A soda maker's pressure bottle has a round bottom, so it needs a cup to stand on. Heights are from the table.

- The bottle is 76 mm across down to 49 mm, then slants in to 72.6 mm at 47 mm. Its dome touches down on the axis at 2.6 mm.
- A groove, 0.6 mm deep, runs round the bottle from 42 to 45 mm. The cup goes on once, by hand or press, and stays on.
- Two keys on the dome, 3 mm thick, lie across a diameter and reach out to 32 mm from the axis, with their lower edge at 7 mm. People will grip the cup to screw the bottle in, so it has to turn the bottle.
- The outside should run on flush from the bottle.
- Weight: about 1 kg, set down on hard worktops, often wet and cold.
- Pale blue, 100,000 a year.

Snapping on and being set down hard both ask for a tough, yielding plastic, so I mould the cup in polypropylene with 1.6 mm walls. It is 47 mm high and 76 mm across at the rim, in line with the bottle above, then tapers slightly for draft. The bottle's slant leaves a groove 2 mm high between the two.

A 0.6 mm bead near the rim drops into the bottle's groove. To pass the 72.6 mm heel it has to spread 0.5 mm on a 36 mm radius, about 1.4 %, which polypropylene takes easily. The same bead strips off the mould's core, so no moving cores are needed.

Two pairs of ribs on the floor form forks with a 3.25 mm gap, 11 mm high. They overlap the keys by 4 mm and take the twist, so the bead only has to hold the cup on.

The floor's middle is raised by 1 mm out to a 20 mm radius, so the cup stands on a ring and doesn't rock. The dome rests on that raised part. A 12 mm radius rounds the outer corner.

The part in OpenSCAD (millimetres):

```openscad
// Foot cup.

$fn = 144;

RIB = 1.5;
FINE_DRAFT = 0.6;
PLAY = 0.25;
BOTTLE_R = 38;
CUP_H = 47;
CUP_WALL = 1.6;
CUP_CORNER = 12;
CUP_DISH = 1;
DISH_R = 20;
BEAD_AT = 4.5;
BEAD_H = 0.6;
KEY_R = 32;
KEY_T = 3;
FORK_H = 11;
RIB_L = 10;
ARC_STEPS = 18;

function lean(height, angle) = abs(height) * tan(angle);

function xy(c) = [c[0], c[1]];
function unit(v) = v / norm(v);

// The points of an arc of the given radius that rounds corner c between its neighbours.
function rounded(before, c, after, radius) =
    let (
        a = unit(before - c),
        b = unit(after - c),
        half = acos(a * b) / 2,
        reach = radius / tan(half),
        centre = c + unit(a + b) * radius / sin(half),
        from = c + a * reach - centre,
        to = c + b * reach - centre,
        start = atan2(from[1], from[0]),
        sweep = (atan2(to[1], to[0]) - start + 540) % 360 - 180
    )
    [for (k = [0 : ARC_STEPS])
        let (t = start + sweep * k / ARC_STEPS)
        centre + radius * [cos(t), sin(t)]];

// A face through the corners [u, v], or [u, v, radius] where they are rounded.
module section(corners) {
    n = len(corners);
    polygon([
        for (i = [0 : n - 1])
            let (c = corners[i])
            for (p = len(c) == 3
                    ? rounded(xy(corners[(i + n - 1) % n]), xy(c), xy(corners[(i + 1) % n]), c[2])
                    : [c])
                p
    ]);
}

// The profile, revolved about Z.
module turned(corners) {
    rotate_extrude() section(corners);
}

foot = BOTTLE_R - lean(CUP_H, FINE_DRAFT);
bore = BOTTLE_R - CUP_WALL;
bead = CUP_H - BEAD_AT;

module cup() {
    turned([
        [0, CUP_DISH], [DISH_R, CUP_DISH], [DISH_R + 3, 0],
        [foot, 0, CUP_CORNER], [BOTTLE_R, CUP_H], [bore, CUP_H],
        [bore - 0.03, bead + 2.4], [bore - BEAD_H + 0.02, bead + 1.2],
        [bore - BEAD_H, bead], [bore - 0.05, bead - BEAD_H + 0.05],
        [foot - CUP_WALL, CUP_WALL, CUP_CORNER - CUP_WALL],
        [DISH_R + 3.3, CUP_WALL], [DISH_R + 0.3, CUP_DISH + CUP_WALL],
        [0, CUP_DISH + CUP_WALL]
    ]);
}

module rib() {
    draft = 2 * lean(FORK_H, FINE_DRAFT);
    linear_extrude(height = FORK_H, scale = [1 - draft / RIB, 1 - draft / RIB_L])
        square([RIB, RIB_L], center = true);
}

module ribs() {
    intersection() {
        for (x = [-1, 1], y = [-1, 1])
            translate([x * (KEY_T + PLAY + RIB) / 2, y * KEY_R, 0])
                rib();
        turned([
            [0, 0.8], [foot - 0.8, 0.8, CUP_CORNER - 0.8],
            [foot - 0.6, CUP_H], [0, CUP_H]
        ]);
    }
}

union() {
    cup();
    ribs();
}
```
